- Innermost of three nested drive shafts in a robot's forearm. It joins the sixth-axis motor's coupling to a gear near the wrist.
- All positions are from the shaft's rear end.
- Coupling: bore of 15 mm, from 0 to 20.
- Gear: a splined socket from 840 to 870, with 19 teeth of module 0.7 and a 25° pressure angle. Its teeth reach in to 12 mm diameter, and its first 3 mm are a mouth that narrows from 15.7 mm to the teeth.
- Round the shaft turns a tube of 18 mm bore. It holds a plain bush of 16.1 mm bore from 422 to 437.
- The shaft is pushed in from the rear, through the bush, and must find the socket unseen.
- Peak torque 24 N m, reversing; up to 3,300 rpm.
- 800 are needed each year.

At 16 mm diameter and some 830 mm between its ends, a free shaft would whirl at about 2,800 rpm, below its top speed. The bush halves the span and lifts this to about 10,900 rpm if the tube round it is stiff, so the shaft has to run in it. That fixes the body at 16 mm, and bright C45 bar has this size and finish as bought.

Both ends are turned smaller. The rear seat is 15.04 mm, for a shrink fit in the coupling, with a shoulder to stop it. The spline is 14.7 mm over its teeth, so it slides through the bush without scraping it. A tapered tip leads it into the socket, and 0.03 mm of play lets it slide.

The weakest place is the 11.35 mm neck where the hob runs out: 16 x 24,000 / (π x 11.35³) = 84 MPa in shear, which C45 bears without heat treatment. The shaft ends 6 mm short of the socket's far end.

The part in OpenSCAD (millimetres):

```openscad
// A6 shaft. Its rear end is at z = -132, and z runs toward the gear.

$fn = 96;
eps = 0.01;

LEAD_IN = 0.5;  // chamfer of turned edges and of seats

SPLINE_ANGLE = 25;
SPLINE_PLAY = 0.03;
HOB_RUN_OUT = 12;
ARC_STEPS = 8;

d = 16;
tooth_module = 0.7;
teeth = 19;
seat = [-132, -112];  // in its hub
splined = [707.8, 732];
shrink = 0.04;  // over the hub's bore

major = tooth_module * (teeth + 2);
root = tooth_module * (teeth - 2.5);
neck = root - 0.2;
tip = root - 0.6;

function polar(radius, angle) = radius * [cos(angle), sin(angle)];

// In degrees, as is its angle.
function involute(angle) = tan(angle) * 180 / PI - angle;

function turned_by(points, angle) =
    [for (p = points) [p.x * cos(angle) - p.y * sin(angle), p.x * sin(angle) + p.y * cos(angle)]];

function mirrored(points) =
    [for (i = [len(points) - 1 : -1 : 0]) [points[i].x, -points[i].y]];

// Points along the arc from a through b to c.
function arc(a, b, c) =
    let (
        p = b - a,
        q = c - a,
        centre = a + [q.y * (p * p) - p.y * (q * q), p.x * (q * q) - q.x * (p * p)] / (2 * cross(p, q)),
        u = a - centre,
        v = c - centre,
        from = atan2(u.y, u.x),
        turn = atan2(cross(u, v), u * v)
    )
    [for (i = [0 : ARC_STEPS]) centre + polar(norm(u), from + turn * i / ARC_STEPS)];

// The flanks in turn, between these diameters; a gap lies toward +x.
function flanks(low, high, play) =
    let (
        pitch = tooth_module * teeth,
        base = pitch * cos(SPLINE_ANGLE),
        gap = (PI * tooth_module / 2 + play) / pitch * 180 / PI - involute(SPLINE_ANGLE),
        side = [for (d = [low, (low + high) / 2, high])
            polar(d / 2, gap + involute(acos(min(base / d, 1))))],
        flank = arc(side[0], side[1], side[2])
    )
    [for (k = [0 : teeth - 1])
        each turned_by(concat(mirrored(flank), flank), k * 360 / teeth)];

// A neck lets the hob run out, and the tip tapers, so that it finds its socket unseen.
module turned_shaft() {
    seat_r = (d - 1 + shrink) / 2;
    rotate_extrude()
        polygon([
            [0, seat[0]],
            [seat_r - LEAD_IN, seat[0]],
            [seat_r, seat[0] + LEAD_IN],
            [seat_r, seat[1]],
            [d / 2, seat[1]],
            [d / 2, splined[0] - HOB_RUN_OUT - (d - neck) / 2],
            [neck / 2, splined[0] - HOB_RUN_OUT],
            [neck / 2, splined[0] - (major - neck) / 2],
            [major / 2, splined[0]],
            [major / 2, splined[1] - (major - tip)],
            [tip / 2, splined[1]],
            [0, splined[1]]
        ]);
}

module spline_gaps() {
    start = splined[0] - HOB_RUN_OUT / 2;
    translate([0, 0, start])
        linear_extrude(splined[1] - start + eps)
            difference() {
                circle(d);
                polygon(flanks(root, major + 0.2, SPLINE_PLAY));
            }
}

difference() {
    turned_shaft();
    spline_gaps();
}
```
